A dust extractor's blower has two wheels in series that must together pull at least 20 kPa at 25,300 rpm with the hose blocked, and this part is the side of each wheel that sits on the shaft and drives the vanes. It goes on a 7.99 mm ground seat, is clamped with 3,750 N between faces 24 mm across, and carries six vanes, evenly spaced and leaning back from the rotation, each an arc of 42 mm radius about a point 26 mm from the shaft axis; four tabs per vane, 3 x 0.8 mm, come through at 26.4, 39.1, 49.7 and 57.6 mm from the axis and are crushed over behind. The shell is at least 139 mm across inside, and 400,000 are needed a year.

Rim speed decides the diameter. With a quarter allowed for losses, two wheels need 149 m/s to make 20 kPa, which is a radius of 56 mm at this speed. The disc has 60 mm and reaches 159 m/s, for about 23 kPa.

That speed also loads the disc. A plain one sees about 0.83 x 2,700 x 159² = 57 MPa at the bore, whatever its thickness, so light 5052-H32 sheet of 0.8 mm does the job and keeps weight off the overhung shaft. Slots and vanes add to the stress, which calls for an overspeed test.

The disc is stamped, and its bore is then reamed to 8.01 mm. It weighs 24 g but centres the whole wheel, which with vanes and front disc weighs about 52 g, and every 0.01 mm off centre would shake the shaft with 0.052 x 2,649² x 0.00001 = 3.6 N, so the seat has only 0.02 mm of play.

The 24 tab slots are 0.9 x 3.1 mm, 0.1 mm over the tabs, so all the vanes drop in together. The outermost slots leave about 1.4 mm of metal to the rim.

The model, in CadQuery:

```python
"""Impeller back disc."""

import cadquery as cq

SHEET = 0.8  # thickness of the disc and of the vanes
JOURNAL_D = 8
TAB, TAB_PLAY = 3, 0.1
IMPELLER = dict(count=6, rim=60, centre=26, radius=42, start=28, span=91, tabs=(0.1, 0.41, 0.69, 0.94))


def polar_place(radius, angle):
    return cq.Location((0, 0, 0), (0, 0, 1), angle) * cq.Location((radius, 0, 0))


def tab_places(vane):
    """Where a vane's tabs stand, about the centre of its arc."""
    return [polar_place(vane["radius"], 180 - vane["start"] - f * vane["span"]) for f in vane["tabs"]]


def vane_places(vane):
    return [polar_place(vane["centre"], i * 360 / vane["count"]) for i in range(vane["count"])]


def slot_places(vane):
    return [place * tab for place in vane_places(vane) for tab in tab_places(vane)]


DISC_BORE = JOURNAL_D + 0.01
bore = DISC_BORE
vane = IMPELLER

disc = (
    cq.Workplane("XY")
    .circle(vane["rim"])
    .circle(bore / 2)
    .pushPoints(slot_places(vane))
    .rect(SHEET + TAB_PLAY, TAB + TAB_PLAY)
    .extrude(SHEET)
)

result = disc
```
